- Carries an optical encoder's light source and board, and screens them from power leads. 30,000 a year; about 90 °C.
- Datum: housing face, z rearward; angles anticlockwise from the rear.
- Housing: bore Ø23, 2 deep; M2.5 threads on Ø39 at 21°, 144°, 262°.
- Turning hub: Ø13 up to z 8.8, then Ø20. A circlip, Ø18.1 over its lugs, turns at z −2 to −1. Glass disc Ø32, front face z 10.3.
- Board: Ø45 × 1.6, notched for the power leads to radius 16.9 from 31° to 134°; front face z 14.5, screw holes over the threads, shifted ±0.2 when aligned; Ø1.8 holes at radius 18, 180° and 320°.
- Optical axis: radius 13.6, 200°. LED can Ø4.7, flange Ø5.4 × 0.25, 2.7 high, two leads at 2.54 pitch. Lens Ø6 × 2.5, its flat face 5.2 behind the LED flange's rear face. Beam Ø5.4.
- Power leads, Ø1.3: 34° to 131°, outside radius 18.9, up to the cover's end wall at z 21.

The base sets the distance from housing to board and aims the light, so it must keep its shape when warm. PPS-GF40 does, and one moulding holds all the seats in line.

A pilot of 22.9, 1.5 long, centres it in the housing. Its 19 mm bore clears the circlip's lugs by 0.45 mm. Three posts, 14.5 high with screws right through, carry the board; the same screws hold both. Two 1.2 mm pegs stand loosely in the board's 1.8 mm holes, so the board can be shifted and then glued.

A tower 8 high stands on the optical axis. The LED goes in from the front until its flange stops at z 2, and its leads leave by a slot. The lens drops into a seat at z 7.2 and ends 0.6 mm short of the disc.

The outer wall is Ø37.6 and about 1.5 thick. Beside the power leads it rises through the board's notch to z 20.6, two degrees past each end. That leaves 0.4 mm under the cover's end wall, too little for a 1.3 mm lead, so no lead can reach the disc.

CAD program (build123d, mm):

```python
"""Encoder base."""

import math
from build123d import *

EDGE_BREAK = 0.3
DRAFT = 1
MOULD_R = 0.4
SLIGHT_DRAFT = 0.6
BASE_D = 37.6
BASE_WALL = 1.5
BASE_FLOOR = 1.8
BASE_H = 14.5
BASE_BORE = 19
BASE_PILOT = (22.9, 1.5)
POST_PCD = 39
POST_D = 5.8
POST_HOLE = 2.8
POST_ANGLES = (21, 144, 262)
BOARD_PEG = (1.2, 1.4, 18)  # diameter, length, radius of its place
BOARD_PEG_ANGLES = (180, 320)
TRACK_R = 13.6
OPTIC_ANGLE = 200
LED_CAN = (4.7, 2.7, 5.4, 0.25)  # TO-46: diameter and height, then those of its flange
LED_SEAT = 2  # the flange's upper face
LED_TOWER = (7.8, 8)
LED_SLOT = (4, 1.7)
LENS = (6, 0.8, 2.5)  # diameter, thickness at the rim and in the middle; the LED's chip lies in its focus
LENS_SEAT = 7.2
BEAM_D = 5.4
CHAMBER = (34, 131)  # the angles between which the power leads lie
SCREEN_H = 20.6
SCREEN_LAP = 2  # degrees past each of those angles
UP = (Align.CENTER, Align.CENTER, Align.MIN)
DOWN = (Align.CENTER, Align.CENTER, Align.MAX)


def polar(radius, angle):
    return radius * math.cos(math.radians(angle)), radius * math.sin(math.radians(angle))


def slope(angle):
    return math.tan(math.radians(angle))


POSTS = [polar(POST_PCD / 2, a) for a in POST_ANGLES]
BOARD_PEGS = [polar(BOARD_PEG[2], a) for a in BOARD_PEG_ANGLES]
OPTIC = polar(TRACK_R, OPTIC_ANGLE)


def half_section(*points):
    """(radius, z) corners of a turned shape."""
    with BuildSketch(Plane.XZ) as section:
        Polygon(*points, align=None)
    return section.sketch


def plate(wide, long, radius, at=(0, 0)):
    with BuildSketch() as sketch:
        with Locations(at):
            RectangleRounded(wide, long, radius)
    return sketch.sketch


def drafted(sketch, start, end, angle):
    """The sketch at z = start, narrowing toward z = end."""
    base = Plane((0, 0, start), z_dir=(0, 0, end - start))
    prisms = [Solid.extrude(face.moved(Pos(0, 0, start)), (0, 0, end - start)) for face in sketch.faces()]
    return [prism.draft([f for f in prism.faces() if abs(f.normal_at().Z) < 0.5], base, angle) for prism in prisms]


def circles(part, *corners):
    """The edges that the (radius, z) corners of a turned shape leave."""
    return [e for e in part.edges().filter_by(GeomType.CIRCLE) for r, z in corners if abs(e.radius - r) < 0.01 and (e.arc_center - Vector(0, 0, z)).length < 0.01]


def sector(inside, outside, start, end):
    """Part of a ring, by its radii and angles."""
    with BuildSketch() as piece:
        with BuildLine():
            for radius in inside, outside:
                CenterArc((0, 0), radius, start, end - start)
            for angle in start, end:
                Line(polar(inside, angle), polar(outside, angle))
        make_face()
    return piece.sketch


def led_room():
    """The LED goes in from the front; its leads leave by a slot."""
    can, high, flange, thick = LED_CAN
    with BuildPart() as room:
        with Locations((TRACK_R, 0, LED_SEAT)):
            Cone(flange / 2 + 0.15, flange / 2 + 0.1, LED_SEAT + BASE_PILOT[1], align=DOWN)
        with Locations((TRACK_R, 0)):
            Cone(can / 2 + 0.1, can / 2 + 0.04, LED_SEAT + high - thick, align=UP)
        add(drafted(plate(BASE_D / 2 - TRACK_R + 1, LED_SLOT[0] - 0.2, 0.3, ((BASE_D / 2 + TRACK_R + 1) / 2, 0)), 0, LED_SLOT[1], DRAFT))
    return Rot(0, 0, OPTIC_ANGLE) * room.part


outer, bore, lean = BASE_D / 2, BASE_BORE / 2, BASE_H * slope(0.6)
pilot, pilot_l = BASE_PILOT
with BuildPart() as base:
    revolve(half_section((bore, -pilot_l), (pilot / 2 - EDGE_BREAK, -pilot_l), (pilot / 2, EDGE_BREAK - pilot_l), (pilot / 2, 0), (outer, 0), (outer - lean, BASE_H),
                         (outer - BASE_WALL, BASE_H), (outer - BASE_WALL - lean, BASE_FLOOR), (bore + 0.1, BASE_FLOOR)))
    fillet(circles(base.part, (outer - BASE_WALL - lean, BASE_FLOOR)), MOULD_R)
    with Locations(*POSTS):
        Cone(POST_D / 2, POST_D / 2 - lean, BASE_H, align=UP)
    add(drafted(sector(outer - BASE_WALL, outer - lean, CHAMBER[0] - SCREEN_LAP, CHAMBER[1] + SCREEN_LAP), BASE_H, SCREEN_H, SLIGHT_DRAFT))
    with Locations(Rot(0, 0, OPTIC_ANGLE)):
        add(drafted(plate(LED_TOWER[0] + 0.2, LED_TOWER[0], 2, (TRACK_R + 0.1, 0)), 0, LED_TOWER[1], SLIGHT_DRAFT))
    with Locations((*OPTIC, LED_TOWER[1])):
        Cone(BEAM_D / 2, BEAM_D / 2 + 0.05, LED_TOWER[1] - LED_SEAT - LED_CAN[1] + LED_CAN[3], align=DOWN, mode=Mode.SUBTRACT)
        Cylinder(LENS[0] / 2 + 0.03, LED_TOWER[1] - LENS_SEAT, align=DOWN, mode=Mode.SUBTRACT)
    with Locations(*[(x, y, BASE_H) for x, y in BOARD_PEGS]):
        Cone(BOARD_PEG[0] / 2, BOARD_PEG[0] / 2 - 0.1, BOARD_PEG[1], align=UP)
    with Locations(*POSTS):
        Cone(POST_HOLE / 2 + lean, POST_HOLE / 2, BASE_H, align=UP, mode=Mode.SUBTRACT)
    add(led_room(), mode=Mode.SUBTRACT)

result = base.part
```
